Two thin cover sheets overlap at the back of a scanner slot and need a fixed point behind them, on the front face of a welded 40 mm square cross tube. Taking the tube's top as datum, the M4 cover screw enters from the front 74 mm above it, the slot's ceiling is at 89 mm, and the rear sheet's back face lies 4 mm in front of the tube's face. The joint must stand a 100 N push by hand, and we need 120 pieces a year for a frame that is powder coated after welding.

The 4 mm between tube and sheet sets the thickness: a flat 4 mm strip welded to the tube's face touches the cover without a bend or a spacer. It is laser cut from S235, which welds readily to the frame.

The strip is 30 mm wide and reaches 107 mm below the screw, so 33 mm of it overlaps the tube for welding. A 100 N push bends it with 100 × 74 = 7.4 N m. Over a section modulus of 80 mm³ that is 93 MPa, well under yield.

The M4 thread is cut straight into the strip. Four millimetres give nearly six turns, so no nut has to be held where nobody can reach. The thread is plugged while the frame is powder coated, or the coat would clog it. The top ends 12 mm above the screw, 3 mm short of the slot's ceiling, and its corners are rounded to 6 mm.

The model, in CadQuery:

```python
"""Slot lug. The origin is the screw hole's centre, at half the strip's thickness, with z up; the tube's top is at z = -74.

SLOT_SCREW_Z and SLOT_LUG_LOW are heights above the floor.
"""

import cadquery as cq

SLOT_SCREW_Z = 277
LUG_W, LUG_T, SLOT_LUG_LOW = 30, 4, 170

height = SLOT_SCREW_Z - SLOT_LUG_LOW
t = LUG_T
hole = 4

result = (
    cq.Workplane("XZ")
    .moveTo(0, (12 - height) / 2)
    .rect(LUG_W, height + 12)
    .extrude(t / 2, both=True)
    .edges("|Y and >Z")
    .fillet(6)
    .cut(cq.Workplane("XZ").circle(hole / 2).extrude(t, both=True))
)
```
